Three servo motors on a robot's forearm each tension a toothed belt by sliding away from a common shaft line. This part holds the adjusting screws. The datum is the shaft line on the motor plate's rear face.

- Two motors sit above, centred 67.5 mm to each side, with their undersides 21 mm up. One sits below, in the middle, with its top 21 mm down. All are 126 mm square.
- During fitting each motor comes up to 3.5 mm nearer.
- Each belt pulls its motor toward the shaft line with up to 700 N. The upper motors slide at 51° to the level.
- The plate offers two M6 threads, 45 mm to each side.
- A straight hexagon key must reach all three screws with the motors in place.
- Dry, indoors; 60 a year.

Access for the key sets the screw positions. The lower motor's screw sits in the middle and is turned from above, through the 9 mm gap between the upper motors. The upper motors' screws sit 90 mm out and are turned from below, 27 mm clear of the lower motor's side.

One bar then serves all three: S235 flat, 19.05 × 12.7 mm, sawn to 220 mm. Each M6 thread runs through the full 19.05 mm height, so it won't strip with repeated setting. An upper screw pushes with 700 / sin 51° = 900 N, 45 mm outside the bar's fixing. At that 6.6 mm hole the bar bends with 900 × 45 / 736 mm³ = 55 MPa. It bends most in the middle, where the lower screw bears up on it with 700 N, half to each side, and the M6 thread leaves 6.7 mm of its 12.7: (900 + 350) × 45 / 405 mm³ = 139 MPa. S235 yields at 235.

The bar leaves over 7 mm to the motors even when they stand nearest. It is tumbled and zinc-plated, since paint would clog the threads.

CAD program (build123d, mm):

```python
"""Jack bar. x runs along it, y is up, and the motor plate's rear face is at z = 0."""

import math
from collections import namedtuple
from build123d import *

X = Vector(1, 0, 0)
Y = Vector(0, 1, 0)


def facing(origin, normal):
    """The plane through origin that looks along normal."""
    return Plane(origin, x_dir=Y if abs(Vector(normal).X) > 1e-6 else X, z_dir=normal)


def polar(radius, angle, centre=(0, 0)):
    return centre[0] + radius * math.cos(math.radians(angle)), centre[1] + radius * math.sin(math.radians(angle))


def circle_of(diameter, count, first=None):
    """A bolt circle; it straddles the axes unless the first angle is given."""
    return tuple(polar(diameter / 2, (180 / count if first is None else first) + 360 * k / count) for k in range(count))


def corners(width, height, centre=(0, 0)):
    return tuple((centre[0] + i * width / 2, centre[1] + j * height / 2) for i, j in ((1, 1), (-1, 1), (-1, -1), (1, -1)))


PITCH = {3: 0.5, 4: 0.7, 5: 0.8, 6: 1, 8: 1.25, 10: 1.5, 12: 1.75, 16: 2, 20: 2.5, 24: 3}
CLEARANCE = {3: 3.4, 4: 4.5, 5: 5.5, 6: 6.6, 8: 9, 10: 11, 12: 13.5, 16: 17.5, 20: 22, 24: 25}
Motor = namedtuple("Motor", "square body length cap pilot bolts thread hole flange")
WRIST_MOTOR = Motor(126, 124, 235, (100, 55), 110, circle_of(130, 4), 8, 10, 12)
BELT_PITCH = 8
JACK_BAR, JACK_BOLTS, JACK_SCREW = (220, 19.05, 12.7), ((-45, 0), (45, 0)), (6, 25)  # across the motor plate, between the motors
JACKS = {"A4": (-90, 1), "A5": (90, 1), "A6": (0, -1)}  # place along x, and whether it pushes up or down; a long key reaches A6's between the upper motors
Belt = namedtuple("Belt", "motor shaft length plane")  # the pulleys' teeth, and where the teeth start
BELT = {"A4": Belt(30, 36, 480, -120), "A5": Belt(30, 36, 480, -144), "A6": Belt(26, 28, 384, -168)}


def belt_centres(belt):
    free, step = belt.length - BELT_PITCH * (belt.motor + belt.shaft) / 2, BELT_PITCH * (belt.shaft - belt.motor) / math.tau
    return (free + math.sqrt(free**2 - 8 * step**2)) / 4


MOTOR_RISE = belt_centres(BELT["A6"])


def outline(points):
    """A polygon; a third number rounds that corner."""
    with BuildSketch() as sketch:
        with BuildLine():
            Polyline(*[p[:2] for p in points], close=True)
        make_face()
        for x, y, radius in (p for p in points if len(p) == 3):
            fillet(sketch.vertices().sort_by_distance((x, y, 0))[0], radius)
    face = sketch.sketch.face()
    return face if face.normal_at().Z > 0 else -face


def rectangle(width, height, radius=0, centre=(0, 0)):
    return outline([(*p, radius) if radius else p for p in corners(width, height, centre)])


def pad(sketch, plane, start, end, mode=Mode.ADD, taper=0):
    """Extrudes a sketch between two heights over a plane."""
    extrude(plane.offset(start) * sketch, amount=abs(end - start), dir=plane.z_dir * math.copysign(1, end - start), taper=taper, mode=mode)


Drilling = namedtuple("Drilling", "at along d depth kind pitch")


def holes(plane, points, d, depth, kind="plain", pitch=None):
    return [Drilling(plane.from_local_coords((*p, 0)), -plane.z_dir, d, depth, kind, pitch or (PITCH[d] if kind == "tap" else 0)) for p in points]


def pilot_drill(hole):
    """Diameter and depth of the drill that goes first."""
    if hole.kind == "tap":
        return round(hole.d - hole.pitch + 0.01, 1), hole.depth + 3 * hole.pitch
    return (round(hole.d - (0.2 if hole.d < 13 else 0.5), 1), hole.depth) if hole.kind == "ream" else (hole.d, hole.depth)


def drill(drillings):
    tools = []
    for hole in drillings:
        core, deep = pilot_drill(hole)
        point = 0 if hole.kind == "flat" else core / 2 / math.tan(math.radians(59))
        steps = [(core / 2, hole.depth), (core / 2, deep)] if hole.kind == "tap" else [(core / 2, deep)] * (hole.kind == "ream")
        section = outline([(0, 0), (hole.d / 2, 0), (hole.d / 2, hole.depth), *steps, (0, deep + point)])
        tools.append(Plane(hole.at, z_dir=hole.along) * Solid.revolve(Plane.XZ * section, 360, Axis.Z))
    add(tools, mode=Mode.SUBTRACT)


JACK_TIPS = [facing((y, way * (MOTOR_RISE - WRIST_MOTOR.square / 2), -JACK_BAR[2] / 2), Y * -way) for y, way in JACKS.values()]
JACK_HOLES = [*holes(Plane.XY, JACK_BOLTS, CLEARANCE[6], JACK_BAR[2] + 1),
              *[hole for tip in JACK_TIPS for hole in holes(tip.offset(abs(tip.origin.Y) + JACK_BAR[1] / 2), [(0, 0)], JACK_SCREW[0], JACK_BAR[1] + 2, "tap")]]
TOP = Plane.XY
size = JACK_BAR
drillings = JACK_HOLES
radius = 0

with BuildPart() as block:
    pad(rectangle(*size[:2], radius), TOP, -size[2], 0)
    drill(drillings)

result = block.part
```
